- Trailing suspension arm for one drive wheel of a 68 kg cleaning robot.
- Datum: the pivot axis, midway between two bracket legs that stand 59.2 mm apart; x rearward, z up. The pivot pin is 10 mm and turns in flanged polymer bushes, 12 outside, 12 long, flange 1.
- Axle: at x = 65, z = 40, fixed against turning. 16 mm round with a flat 6.5 below its centre. Its shoulder is 28 outboard of the datum and it reaches 49 inboard from there. It is fitted from below.
- The wheel's middle is 61 outboard. Worst load 333 N, when two wheels carry the robot; drive torque up to 12 N m.
- A 30 mm coil spring presses down over the axle with 130 N. Its seat needs an M4 thread.
- Stop pin with rubber sleeve, 14 across, 32 from the pivot and 40° above the rearward line. The axle moves 15 down and 10 up.
- Wet floor, detergent. 4,000 a year.

Every feature except the threads runs straight across the arm, so it is sawn from an aluminium 6063-T6 profile. At 4,000 a year, 56 mm each, that is 224 m of profile, enough for its own die. Extrusion holds such sizes only to about ±0.2, too coarse for two of them: the bushes need a 12 H7 bore to grip, and a slot that came out at 15.9 would not take the 16 mm axle. So the die makes both 0.5 under size, and after sawing the bore is reamed to 12 H7 and the slot milled to 16.1.

The width of 56 fills the bracket, less the bush flanges and 1.2 of play. The wheel hangs 61 mm outboard, so 333 N twists the arm with 20 N m. Bushes at the two ends, 44 apart at their middles, take that as about 460 N each.

The axle enters a 16.1 mm slot from below. A plate closes it on four M5 threads. The seat lies 0.5 above the axle's flat, so the plate bears on the flat first and clamps it. Torque of 12 N m acts at the flat's edge, 4.7 from the centre: 2.6 kN, of which the two nearer screws take about 880 N each.

A closed window round the stop pin limits travel both ways. The M4 thread for the spring's seat lies directly over the axle, so the spring does not bend the arm between axle and pivot.

CAD program (CadQuery, mm):

```python
"""Wheel arm. Aluminium profile; the origin is its pivot."""

from math import radians, sin
import cadquery as cq

AXLE_D = 16
AXLE_FLAT = 6.5
ARM_LENGTH = 65
ARM_RISE = 40
ARM_W = 56
ARM_TOP = 16
PIN_D = 10
STOP_ARM, STOP_ANGLE, ARM_RANGE = 32, 40, (-12.5, 9.3)
CLAMP_SCREWS = [(x, y) for x in (-13, 13) for y in (-18, 18)]


def along(y):
    """Workplane with x, z; extrudes toward -y."""
    return cq.Workplane("XZ", origin=(0, y, 0))


ARM_SEAT, ARM_BACK = ARM_RISE + 0.5 - AXLE_FLAT, ARM_RISE + ARM_TOP

side = ARM_W / 2
down, up = [STOP_ARM * sin(radians(abs(a))) + 7 for a in ARM_RANGE]

# x, z and radius of each corner
corners = [(-11, -11, 10), (14, -11, 6), (44, 12, 4), (44, ARM_SEAT, 0.5), (ARM_LENGTH + 20, ARM_SEAT, 1), (ARM_LENGTH + 16, ARM_BACK, 2),
           (42, ARM_BACK, 6), (17, 41, 10), (-11, 14, 8)]
arm = along(side).polyline([(x, z) for x, z, r in corners]).close().extrude(ARM_W)
for x, z, r in corners:
    arm = arm.edges("|Y").edges(cq.selectors.NearestToPointSelector((x, 0, z))).fillet(r)

# window for the stop pin
window = (
    along(side)
    .transformed(rotate=(0, 0, STOP_ANGLE))
    .center(STOP_ARM - 0.5, (down - up) / 2)
    .rect(18, up + down)
    .extrude(ARM_W)
    .edges("|Y")
    .fillet(3)
)
axle_slot = (
    along(side)
    .center(ARM_LENGTH, ARM_RISE / 2)
    .slot2D(ARM_RISE + AXLE_D + 0.1, AXLE_D + 0.1, 90)
    .extrude(ARM_W)
)
pivot = along(side).circle((PIN_D + 2) / 2).extrude(ARM_W)
clamp_screws = (
    cq.Workplane("XY", origin=(ARM_LENGTH, 0, ARM_SEAT))
    .pushPoints(CLAMP_SCREWS)
    .circle(5 / 2)
    .extrude(30)
)
axle_screw = cq.Workplane("XY", origin=(ARM_LENGTH, 0, ARM_RISE)).circle(4 / 2).extrude(ARM_TOP)

result = arm.cut(window).cut(axle_slot).cut(pivot).cut(clamp_screws).cut(axle_screw)
```
